- Top plate of a steel box beam that carries a C-arm carriage and a patient table.
- Origin on the beam's tilt axis in the wall plane; x away from the wall, y along the beam, z up. Top face at z = 100.
- Beneath it: two webs 10 thick, from x = 670 and x = 752, reaching z = 85, y = ±1,145.
- On top: a rail bar 45 wide, centred on x = 720, 2,280 long.
- A travel screw lies at x = 632, z = 140. Its drive block needs four M8 at x = 602 and 662, y = 627 and 674; its tail block two M6 at x = 596 and 668, y = −1,062.
- Limit sensors, M12×1, screwed into the plate under the screw at y = 567 and −1,009.
- End plates: two M6 per end, at x = 695 and 745.
- Cover inside faces at x = 587 and 777.
- Beam bending 6.3 kN·m; screw thrust 5.1 kN, 10.2 kN at peak.
- Made 60 times a year.

The plate closes the box, carries the rail and gives the screw its bed. One laser-cut S355 plate, 15 mm thick, does all three, so the screw's ends need no brackets of their own.

Over the webs it is 100 mm wide. Bending puts 6.3 kN·m / 0.185 m = 34 kN into it, or 23 MPa over 100 × 15 mm.

The screw lies behind the box. Only its two ends need support, so the plate reaches back to x = 590 there: from y = 490 to 702 under the drive block, and from −1,082 to −967 under the tail. Each ear is long enough to hold its limit sensor as well. Widening the whole plate would add about 20 kg.

Fifteen millimetres also lets the M8 bed bolts enter by 10 mm, and leaves room for M6 threads in the end faces. Holes are drilled and tapped once the box is welded and stress-relieved, in the setting that mills the rail's bed. Drilled earlier, the tail's M6 hole at x = 668 would open onto the web's outer seam at x = 670, and weld would run into it.

The part in FreeCAD (millimetres):

```python
"""Upper flange."""

import FreeCAD as App
import Part
from FreeCAD import Vector
from math import radians, tan

PITCH = {3: 0.5, 4: 0.7, 5: 0.8, 6: 1, 8: 1.25, 10: 1.5, 12: 1.75, 16: 2}  # ISO 261
TRAVEL_RANGE = (-990, 510)
SCREW_32 = {
    "side": 80, "block_l": 87, "bearing_w": 28, "nut_d": 50, "nut_l": 105,
    "big": 8, "bed_l": 90, "buffer_l": 15,
    "bracket_length": 70, "bracket_middle": 60, "tail_w": 42,
}
BUFFER_GAP = 2
NUT_FLANGE = 12
TAIL_L, TAIL_FOOT = 20, 15
SENSOR_D = 12
SENSOR_L = 38
SENSOR_LEAD = 3
BEAM_L = 2320
BEAM_END_T = 15
BOX_X = (670, 770)
BOX_H = 200
FLANGE_T = 15
BEAM_SCREW_X = 632
BOX_END = BEAM_L / 2 - BEAM_END_T


def about(size, middle=0):
    return (middle - size / 2, middle + size / 2)


def mid(span):
    return sum(span) / 2


def pad(xs, ys, zs):
    return Part.makeBox(xs[1] - xs[0], ys[1] - ys[0], zs[1] - zs[0], Vector(xs[0], ys[0], zs[0]))


def tap(d, length, grip, way, seats):
    """A pattern of equal screws. A seat lies under a head; the thread begins grip below it."""
    r, pitch = d / 2, PITCH[d]
    core, start, thread = r - pitch / 2, 1 - grip, -length - 2 * pitch
    floor = thread - 2 * pitch
    point = core / tan(radians(59))
    hole = Part.makeCone(0, core, point, Vector(0, 0, floor - point)).multiFuse([
        Part.makeCylinder(core, thread - floor, Vector(0, 0, floor)),
        Part.makeCylinder(r, start - thread, Vector(0, 0, thread)),
    ])
    turn = App.Rotation(Vector(0, 0, 1), way)
    return [hole.transformed(App.Placement(spot, turn).toMatrix()) for spot in seats]


size = SCREW_32
zs = (BOX_H / 2 - FLANGE_T, BOX_H / 2)
axis_z = BOX_H / 2 + size["side"] / 2

# The screw runs from its head toward -y
nut_start = size["bearing_w"] + BUFFER_GAP + size["buffer_l"]
stroke = TRAVEL_RANGE[1] - TRAVEL_RANGE[0]
flange_y = size["bracket_middle"]
head_y = flange_y + TRAVEL_RANGE[1] + nut_start
tail_y = head_y - (nut_start + stroke + size["nut_l"] + size["buffer_l"] + BUFFER_GAP)

part = pad(BOX_X, about(2 * BOX_END), zs)
feet = []
pad_x = BEAM_SCREW_X - size["side"] / 2 - 2
for ys in ((head_y - 125, head_y + size["block_l"]), (tail_y - TAIL_L - 10, tail_y + 85)):
    foot = pad((pad_x, mid(BOX_X)), ys, zs)
    corners = [e for e in foot.Edges if abs(e.CenterOfMass.x - pad_x) < 0.01 and abs(e.Length - FLANGE_T) < 0.01]
    feet.append(foot.makeFillet(8, corners))
part = part.multiFuse(feet).removeSplitter()

# The tapped holes that a screw drive needs in what it stands on
up = Vector(0, 0, 1)
holes = tap(size["big"], size["bed_l"], size["side"], up, [
    Vector(x, head_y - v, axis_z + size["side"] / 2)
    for x in about(0.75 * size["side"], BEAM_SCREW_X)
    for v in (28 - size["block_l"], -12)
])
holes += tap(6, 30, TAIL_FOOT, up, [
    Vector(x, tail_y - TAIL_L / 2, axis_z + TAIL_FOOT - size["side"] / 2)
    for x in about(size["tail_w"] + 30, BEAM_SCREW_X)
])

# The nut's flange trips one sensor and the end of its bracket the other, just before the buffers
sensor_z = axis_z - size["nut_d"] / 2 - 7
for travel in (SENSOR_LEAD, stroke + NUT_FLANGE + size["bracket_length"] - SENSOR_LEAD):
    y = flange_y + TRAVEL_RANGE[1] - travel
    holes.append(Part.makeCylinder(SENSOR_D / 2, SENSOR_L + 5, Vector(BEAM_SCREW_X, y, sensor_z - SENSOR_L - 5)))

# Beam end bolts
for side in (1, -1):
    holes += tap(6, 20, 8, Vector(0, side, 0), [
        Vector(x, side * (BOX_END + 8), mid(zs)) for x in about(50, mid(BOX_X))
    ])

result = part.cut(holes)
Part.show(result)
```
